Where a 12 mm ball screw leaves the carriage of a linear actuator, the carriage's bore needs closing against dust. The seat in the carriage is 16 mm in diameter and 8.5 mm deep, with a groove 16.8 mm in diameter over its last 2 mm; the bore beyond is 14 mm. The screw turns at up to 3,000 rpm and is carried by its own bearings, so this part must put no load on it. It has to go in by hand from the open end and stay there through vibration. 1,200 are needed a year, for dry indoor use.

This is a dust ring and carries no load, so its 12.5 mm bore, which the press in the seat closes to about 12.42 mm, runs 0.21 mm clear of the screw all round. Acetal is chosen because it springs back after a snap fit and does little harm if the screw ever touches it. It is turned from rod in one chucking.

The ring is 8 mm long and sits 0.5 mm below the carriage's face. Its nose starts at 15.6 mm, so it enters the seat freely, and widens to a 16.6 mm barb over 1.8 mm. The barb is squeezed through the 16 mm seat and opens in the groove. Behind it the body is 16.08 mm, a light press that stops the ring from rattling or turning.

A closed ring couldn't be pushed in by hand. Squeezing its barb by 0.6 mm takes a radial load of about 1,100 N (acetal at 2,000 MPa), which on the barb's 15.5° slope, with friction of 0.2, means a push of about 550 N; a thumb gives about 100 N. The ring therefore has a slit 2.5 mm wide through one wall along its whole length, sawn before parting off. It closes by bending, which takes π x 0.6 = 1.9 mm of the slit, a radial load of about 26 N and so a push of about 13 N. In the seat it still presses outward with about 3.5 N, and the friction of 0.7 N is some 80 times its weight. The shoulder at the foot of the seat covers the slit's outer 1 mm against dust; the inner 0.8 mm stays open and adds about a fifth to the gap round the screw.

The model, in build123d:

```python
"""Saddle bushing. A dust ring that runs clear of the screw; its barbed nose lies at z = 0."""

from build123d import *

BUSH_D = 16
BUSH_BORE = 12.5
BUSH_L = 8
BUSH_PRESS = 0.08
BUSH_BARB_D = 16.6
BUSH_NOSE_D = 15.6
BUSH_BARB_L = 1.8
BUSH_SLIT_W = 2.5  # the barb takes 1.9 of it on the way through the seat
UP = (Align.CENTER, Align.CENTER, Align.MIN)

with BuildPart() as bushing:
    Cone(BUSH_NOSE_D / 2, BUSH_BARB_D / 2, BUSH_BARB_L, align=UP)
    with Locations((0, 0, BUSH_BARB_L)):
        Cylinder((BUSH_D + BUSH_PRESS) / 2, BUSH_L - BUSH_BARB_L, align=UP)
    Hole(BUSH_BORE / 2)
    Box(BUSH_D, BUSH_SLIT_W, BUSH_L, align=(Align.MIN, Align.CENTER, Align.MIN), mode=Mode.SUBTRACT)  # through one wall only

result = bushing.part
```
